Make the sliding jaw of a pneumatic gripper, 600 a year, which is also its own cylinder at 8 bar and moves 50 mm outward. Closed, with x from the gripper's centre and z from its underside, it runs in a channel 69 mm wide and 41.5 mm high with side grooves at z = 13.4, 21.4 and 29.4 (6 mm mouth, 7.2 mm deep, 15° flanks), over two fixed 12 mm rods at y = ±15.5, z = 21.4, whose pistons, sealed for 29 mm bores, stand at x = 100 to 112. The hub that holds the rods ends at x = 38, and leaves room for an apron under it from x = 21.2, up to z = 5.3. A cap closes the outer end with an oval spigot and M4 screws, a rack carrier sits on top between x = 38.5 and 65, fingers mount below on M6 screws 20 mm apart in 10 mm sleeves and load it with up to 951 N at 100 mm, magnetic switches lie at y = 43 in one arm and y = -43 in another, z = 3.4, and a 42.5 mm wide notch in the bottom cover, from x = 74.5, must stay shut against chips when open.

Guide and cylinder share one block, so it needs hard flanks and true bores. It is milled soft from 16MnCr5, case hardened, then ground on ribs and bores.

The block is 84.5 mm long. Six ribs fill the grooves and take the finger's moment of 951 × 0.132 = 126 N m. Their roots are relieved to 5.4 mm, so the grinding wheel runs clear.

The 29 mm bores leave a 2 mm web between them. It has the same pressure on both sides, because the overlapping 32 mm reliefs join the inner chambers and the oval recess joins the outer ones. The steel above the bores is 5.3 mm thick, and 3.8 mm over the reliefs.

The finger pad is 44 x 34.5 mm and stands 10.5 mm below the gripper's underside and 12 mm below the block's, with a 3 mm fillet at its root. Behind the block, a 3 mm apron 44 mm wide slides over the cover's notch as the jaw opens. Two magnet pockets in each flank, 9 mm apart, take a pair with unlike poles out.

CAD program (FreeCAD, mm):

```python
"""Base jaw. Drawn closed, with the gripper's centre as its origin."""

import FreeCAD as App
import Part
from FreeCAD import Vector
import math


class Tap:
    def __init__(self, d, pitch, depth, drilled):
        self.d, self.pitch, self.depth, self.drilled = d, pitch, depth, drilled


LEAD = 0.5  # lead-in chamfer of bores, seats and shafts
BREAK = 0.3  # chamfer of small holes and edges
POINT = 140  # drill point angle
SEAL_LEAD, SEAL_ANGLE = 0.45, 30  # lead-in of a bore that an O-ring enters
SEAL_LEAD_L = SEAL_LEAD / math.tan(math.radians(SEAL_ANGLE))
ARM_L = 173
CHANNEL_W = 69
AXIS_Z = 21.4
RIB_PITCH, FLANK_ANGLE = 8, 15
RIB_Z = [AXIS_Z + k * RIB_PITCH for k in (-1, 0, 1)]
GROOVE_MOUTH, GROOVE_DEPTH = 6, 7.2
FLANK_PLAY, SIDE_GAP = 0.03, 0.3  # before the channel is anodised; each jaw is ground to suit its channel
RIB_NECK, RIB_LEAD = 5.4, 1  # the ribs' roots are relieved for grinding, their ends lead in
DOWEL_L, DOWEL_IN, DOWEL_UNDER = 10, 6, 1  # ISO 2338 m6
DOWEL_SLIP = 0.03
STROKE = 50
JAW_FACE = ARM_L - STROKE
JAW_BACK = 38.5
JAW_W = CHANNEL_W - 2 * SIDE_GAP
JAW_Z0, JAW_Z1 = 1.5, 41.2
PAD_L, PAD_W, PAD_H, PAD_CORNER, PAD_FILLET, PAD_EDGE = 44, 34.5, 10.5, 2, 3, 0.5
FINGER_X = (JAW_FACE - 10, JAW_FACE - 30)
SLEEVE_D, SLEEVE_H = 10, 4.5
FINGER_TAP = Tap(6, 1, 9, 10.5)
SMALL_Y, SMALL_TAP = 11, Tap(5, 0.8, 9, 12)
SIDE_X, SIDE_Z, SIDE_TAP = JAW_FACE - 15.5, -5, Tap(3, 0.5, 4, 5.5)
APRON_FROM, APRON_W, APRON_T, APRON_R, APRON_ROOT = 22, 44, 3, 5.5, 10.5  # shuts the cover's notch when open
MAGNET_X, MAGNET_Z, MAGNET_D, MAGNET_H, GLUE_GAP = 55, 6, 6, 3, 0.1
MAGNET_PITCH = 9  # a pair in each flank, unlike poles out: the jaw is their yoke, and their field runs along the sensor slot
QUENCH_R = 0.5  # inside corners at the apron and the cap's step
BORE_D, BORE_Y = 29, 15.5
CAP_T, SPIGOT_L, OVAL_W, OVAL_DEPTH = 6, 5, 30, 5.2
CAP_SEAT = JAW_FACE - CAP_T
PISTON_L = 12
PISTON_X = CAP_SEAT - SPIGOT_L - PISTON_L
BORE_END = PISTON_X - STROKE
RELIEF_D, RELIEF_W = 32, 3
NECK_D = 14
GLAND_D = 16
BUSH_L = 5
SEAL_GROOVE = 3.3
CAP_BELOW = 18
CAP_GAP = 0.1
CAP_SCREW_Y = 27
CAP_SCREW_Z = 14.2
CAP_TAP = Tap(4, 0.7, 9.5, 12)
STEP_Z = AXIS_Z - CAP_BELOW - CAP_GAP
ROD_Y = {"A": BORE_Y, "B": -BORE_Y}
CARRIER_FRONT = 65
CARRIER_X = (CARRIER_FRONT + JAW_BACK) / 2
FOOT_SCREWS, FOOT_DOWELS = [(44.5, -8), (44.5, 18), (59, 0)], [(44.5, 5), (59, 27)]
FOOT_TAP = Tap(6, 1, 8.2, 9.7)
FOOT_DOWEL_D, FOOT_DOWEL_H = 6, DOWEL_L - DOWEL_IN + LEAD
CAP_SCREWS = [(i * CAP_SCREW_Y, k * CAP_SCREW_Z) for i in (-1, 1) for k in (-1, 1)]


def polygon(points):
    """The flat face inside a closed line through the points."""
    return Part.Face(Part.makePolygon(points + points[:1]))


def uprights(shape, x, y):
    """The upright edges of a plate at (x, y) and (x, -y)."""
    return [e for e in shape.Edges
            if abs(e.CenterOfMass.x - x) < 0.001 and abs(abs(e.CenterOfMass.y) - y) < 0.001]


def spun(profile):
    """The solid that a closed profile of (radius, z) sweeps about z."""
    face = polygon([Vector(r, 0, z) for r, z in profile])
    return face.revolve(Vector(0, 0, 0), Vector(0, 0, 1), 360)


def point_length(d):
    return d / 2 / math.tan(math.radians(POINT / 2))


def tap_drill(tap):
    return round(tap.d - tap.pitch, 1)


def drilled(d, depth):
    """A drilled hole from z = 0 downward, with its point."""
    return spun([(0, 0), (d / 2, 0), (d / 2, -depth), (0, -depth - point_length(d))])


def tapped(tap):
    """A blind thread from z = 0 downward, and the core hole under it."""
    core = tap_drill(tap)
    return spun([(0, 0), (tap.d / 2, 0), (tap.d / 2, -tap.depth), (core / 2, -tap.depth),
                 (core / 2, -tap.drilled), (0, -tap.drilled - point_length(core))])


def seat(d, depth, lead=BREAK):
    """A flat-bottomed seat from z = 0 downward, with a lead-in."""
    return spun([(0, 0), (d / 2 + lead, 0), (d / 2, -lead), (d / 2, -depth), (0, -depth)])


def countersink(d, lead=BREAK):
    """The chamfer round a hole's mouth at z = 0."""
    return spun([(0, 0), (d / 2 + lead, 0), (d / 2 - lead, -2 * lead), (0, -2 * lead)])


def dowel_hole(d, depth):
    """A blind reamed hole from z = 0 downward, and the drilled hole under it."""
    return seat(d, depth).fuse(drilled(round(d - 0.1, 1), depth + DOWEL_UNDER)).removeSplitter()


def from_above(points, z):
    return [App.Placement(Vector(x, y, z), App.Rotation()) for x, y in points]


def from_below(points, z):
    return [App.Placement(Vector(x, y, z), App.Rotation(Vector(1, 0, 0), 180)) for x, y in points]


def from_side(angle, out, across, z):
    """A place on an upright face that looks toward angle; its z points out of the metal."""
    turn = App.Placement(Vector(0, 0, 0), App.Rotation(Vector(0, 0, 1), angle))
    return turn * App.Placement(Vector(out, across, z), App.Rotation(Vector(0, 1, 0), 90))


def cut(shape, cutter, places):
    return shape.cut([cutter.transformed(place.toMatrix()) for place in places])


def rib_half(y, play=0):
    """Half the height of a guide groove at y from the arm's middle, less play."""
    return GROOVE_MOUTH / 2 - (y - CHANNEL_W / 2) * math.tan(math.radians(FLANK_ANGLE)) - play


def guide_section(z0, z1, flank):
    """A ribbed section (y, z) from z0 to z1; flank lists (y, half height) from a rib's root to its tip."""
    side = [(flank[0][0], z0)]
    for z in RIB_Z:
        side += [(y, z - half) for y, half in flank] + [(y, z + half) for y, half in reversed(flank)]
    side.append((flank[0][0], z1))
    return side + [(-y, z) for y, z in reversed(side)]


RIB_TIP = JAW_W / 2 + GROOVE_DEPTH
RIB_KNEE = CHANNEL_W / 2 + ((GROOVE_MOUTH - RIB_NECK) / 2 - FLANK_PLAY) / math.tan(math.radians(FLANK_ANGLE))
RIB_FLANK = [(JAW_W / 2, RIB_NECK / 2), (RIB_KNEE, RIB_NECK / 2), (RIB_TIP, rib_half(RIB_TIP, FLANK_PLAY))]


def apron():
    """A jaw's apron, with a length of the jaw's sole."""
    side = [(APRON_FROM, APRON_W / 2), (JAW_BACK, APRON_W / 2), (JAW_BACK, JAW_W / 2), (CARRIER_X, JAW_W / 2)]
    outline = side + [(x, -y) for x, y in reversed(side)]
    plate = polygon([Vector(x, y, JAW_Z0) for x, y in outline]).extrude(Vector(0, 0, APRON_T + QUENCH_R))
    plate = plate.makeFillet(APRON_ROOT, uprights(plate, JAW_BACK, APRON_W / 2))
    return plate.makeFillet(APRON_R, uprights(plate, APRON_FROM, APRON_W / 2))


def pad():
    block = Part.makeBox(PAD_L, PAD_W, PAD_H + JAW_Z0, Vector(JAW_FACE - PAD_L, -PAD_W / 2, -PAD_H))
    return block.makeFillet(PAD_CORNER, uprights(block, JAW_FACE - PAD_L, PAD_W / 2))


def rib_plan():
    """The jaw from above, over its ribs."""
    block = Part.makeBox(JAW_FACE - JAW_BACK, 2 * RIB_TIP, JAW_Z1, Vector(JAW_BACK, -RIB_TIP, 0))
    return block.makeChamfer(RIB_LEAD, uprights(block, JAW_BACK, RIB_TIP))


def pad_sides():
    return [from_side(90 * s, PAD_W / 2, -s * SIDE_X, SIDE_Z) for s in (1, -1)]


def magnet_places():
    pair = [MAGNET_X + k * MAGNET_PITCH / 2 for k in (-1, 1)]
    return [from_side(90 * s, JAW_W / 2, -s * x, MAGNET_Z) for s in (1, -1) for x in pair]


section = polygon([Vector(JAW_BACK, y, z) for y, z in guide_section(JAW_Z0, JAW_Z1, RIB_FLANK)])
jaw = section.extrude(Vector(JAW_FACE - JAW_BACK, 0, 0)).common(rib_plan())

# Finger pad
jaw = jaw.fuse(pad()).removeSplitter()
root = [e for e in jaw.Edges
        if abs(e.CenterOfMass.z - JAW_Z0) < 0.1
        and JAW_FACE - PAD_L - 0.1 < e.CenterOfMass.x < JAW_FACE - 1
        and abs(e.CenterOfMass.y) < PAD_W / 2 + 0.1]
jaw = jaw.makeFillet(PAD_FILLET, root)
for y in (PAD_W / 2, -PAD_W / 2):
    corner = polygon([Vector(JAW_FACE + PAD_EDGE, y, -PAD_H), Vector(JAW_FACE, y + PAD_EDGE, -PAD_H),
                      Vector(JAW_FACE - PAD_EDGE, y, -PAD_H), Vector(JAW_FACE, y - PAD_EDGE, -PAD_H)])
    jaw = jaw.cut(corner.extrude(Vector(0, 0, PAD_H + JAW_Z0 - PAD_FILLET)))
fingers = [(x, 0) for x in FINGER_X]
small = from_below([(x, y) for x in FINGER_X for y in (-SMALL_Y, SMALL_Y)], -PAD_H)
jaw = cut(jaw, seat(SLEEVE_D, SLEEVE_H), from_below(fingers, -PAD_H))
jaw = cut(jaw, tapped(FINGER_TAP), from_below(fingers, SLEEVE_H - PAD_H))
for tap, places in ((SMALL_TAP, small), (SIDE_TAP, pad_sides())):
    jaw = cut(jaw, tapped(tap), places)
    jaw = cut(jaw, countersink(tap.d), places)

# Apron behind the body, step for the end cap in front of it
jaw = jaw.fuse(apron()).removeSplitter()
for x, z in ((0, JAW_Z0 + APRON_T), (CAP_SEAT, STEP_Z)):
    space = Part.makeBox(JAW_BACK, 2 * JAW_W, JAW_Z1, Vector(x, -JAW_W, z))
    space = space.makeFillet(QUENCH_R, [e for e in space.Edges if e.Length > JAW_W])
    jaw = jaw.cut(space).removeSplitter()

# Oval seat and threads for the end cap
top = CAP_SEAT - OVAL_DEPTH
wall = [(CAP_SEAT, OVAL_W / 2 + SEAL_LEAD), (CAP_SEAT - SEAL_LEAD_L, OVAL_W / 2), (top, OVAL_W / 2)]
middle = polygon([Vector(x, -BORE_Y, AXIS_Z + h) for x, h in wall]
                 + [Vector(x, -BORE_Y, AXIS_Z - h) for x, h in reversed(wall)])
middle = middle.extrude(Vector(0, 2 * BORE_Y, 0))
end = polygon([Vector(x, BORE_Y, AXIS_Z + h) for x, h in [(CAP_SEAT, 0)] + wall + [(top, 0)]])
end = end.revolve(Vector(0, BORE_Y, AXIS_Z), Vector(-1, 0, 0), 180)
oval = middle.multiFuse([end, end.mirror(Vector(0, 0, 0), Vector(0, 1, 0))]).removeSplitter()
jaw = jaw.cut(oval)
jaw = cut(jaw, tapped(CAP_TAP), [from_side(0, CAP_SEAT, y, AXIS_Z + z) for y, z in CAP_SCREWS])

# Cylinder bores; their reliefs overlap and join the two closing chambers
gland = JAW_BACK + BUSH_L + SEAL_GROOVE
cylinder = spun([(0, JAW_BACK), (GLAND_D / 2 + LEAD, JAW_BACK), (GLAND_D / 2, JAW_BACK + LEAD),
                 (GLAND_D / 2, gland), (NECK_D / 2, gland), (NECK_D / 2, BORE_END),
                 (RELIEF_D / 2, BORE_END), (RELIEF_D / 2, BORE_END + RELIEF_W),
                 (BORE_D / 2, BORE_END + RELIEF_W), (BORE_D / 2, top - SEAL_LEAD_L), (BORE_D / 2 + SEAL_LEAD, top), (0, top)])
jaw = cut(jaw, cylinder, [from_side(0, 0, y, AXIS_Z) for y in ROD_Y.values()]).removeSplitter()

# Threads and dowel holes for the carrier, pockets of the magnets
jaw = cut(jaw, tapped(FOOT_TAP), from_above(FOOT_SCREWS, JAW_Z1))
jaw = cut(jaw, dowel_hole(FOOT_DOWEL_D + DOWEL_SLIP, FOOT_DOWEL_H), from_above(FOOT_DOWELS, JAW_Z1))
pocket = Part.makeCylinder((MAGNET_D + GLUE_GAP) / 2, MAGNET_H + GLUE_GAP, Vector(0, 0, 0), Vector(0, 0, -1))
jaw = cut(jaw, pocket, magnet_places())

result = jaw
Part.show(result)
```
